Under each arm hinge of a folding quadcopter, a block fills the space between the bottom deck and the hinge housing, and sets the housing's direction. Datum: the outer end's centre, x outward, y towards the waist, in mm.

- Space to fill: 9.5 high. The housing above is 36.5 long and 27 wide.
- M3 screws pass from deck to housing at (-3.5, 9.5), (-31.5, 9.5), (-3.5, -10) and (-22, -10).
- Dowels of 2.5 x 14 at (-9, 5) and (-32, -10) locate both neighbours, which must lift off them.
- At (-24, 2.2), a leaning key must pass through a 6 mm way to the hinge pin.
- The arm's moment on the joint is 12.7 N m.
- The same piece must serve left and right corners: 1,200 a year.

The block is clamped between deck and housing and passes the arm's moment on, so it is solid 7075-T6 aluminium, milled from flat bar and anodised. Its 36.5 x 27 mm outline gives the housing full support.

Both dowels are pressed here, in reamed 2.49 mm holes, so that deck and housing can slip on and off. Centred in the 9.5 mm height, a 14 mm dowel stands out 2.25 mm on each side. Every hole runs straight through, and the block has no top or bottom; turned over, it fits the other hand.

Three screws pass through 3.2 mm holes. The fourth, at the inner end, passes through a slot 4.6 mm wide that is open to the side. A plain 6 mm hole lets the key through at its angle.

The part in build123d (millimetres):

```python
"""Root block."""

from build123d import *

BLOCK_H = 9.5
M3_CLEAR = 3.2
SHOULDER_R = 2.5
HOUSING_L, HOUSING_W = 36.5, 27
JAW_SCREWS = [(-3.5, 9.5), (-31.5, 9.5)]        # on the waist side; their threads are in the housing
WALL_SCREWS = [(-3.5, -10), (-22, -10)]
DOWELS = [(-9, 5), (-32, -10)]                  # tie plate, root block and housing in line
DOWEL_PRESS = 2.49
PIVOT = (-24, 7.5)                              # the arm's fold axis; only its x is used here
KEY_AT, KEY_D = (PIVOT[0], 2.2), 6              # a key reaches the tail's hinge pins from below, the nose's with the top plate off
GATE_W = 4.6                                    # the root block's side is open at the inner jaw screw


def rounded(corners):
    """A face through corners (x, y, radius)."""
    with BuildSketch(mode=Mode.PRIVATE) as face:
        Polygon(*[c[:2] for c in corners], align=None)
        for x, y, r in corners:
            if r:
                fillet(face.vertices().sort_by_distance((x, y, 0))[0], r)
    found = face.face()
    return found if found.normal_at().Z > 0 else -found


def footprint(latch_side=HOUSING_W / 2):
    """Corners of a housing or root block."""
    return [(0, -latch_side, 0), (0, HOUSING_W / 2, SHOULDER_R), (-HOUSING_L, HOUSING_W / 2, 0.5), (-HOUSING_L, -latch_side, 0)]


def root_block_outline():
    (x, y), half = JAW_SCREWS[1], GATE_W / 2
    gate = [(x + half, HOUSING_W / 2, 0.5), (x + half, y - half, 2.1), (x - half, y - half, 2.1), (x - half, HOUSING_W / 2, 0.5)]
    return rounded(footprint()[:2] + gate + footprint()[2:])


with BuildPart() as block:
    extrude(root_block_outline(), BLOCK_H / 2, both=True)
    with Locations(JAW_SCREWS[0], *WALL_SCREWS):
        Hole(M3_CLEAR / 2)
    with Locations(DOWELS):
        Hole(DOWEL_PRESS / 2)
    with Locations(KEY_AT):
        Hole(KEY_D / 2)

result = block.part
```
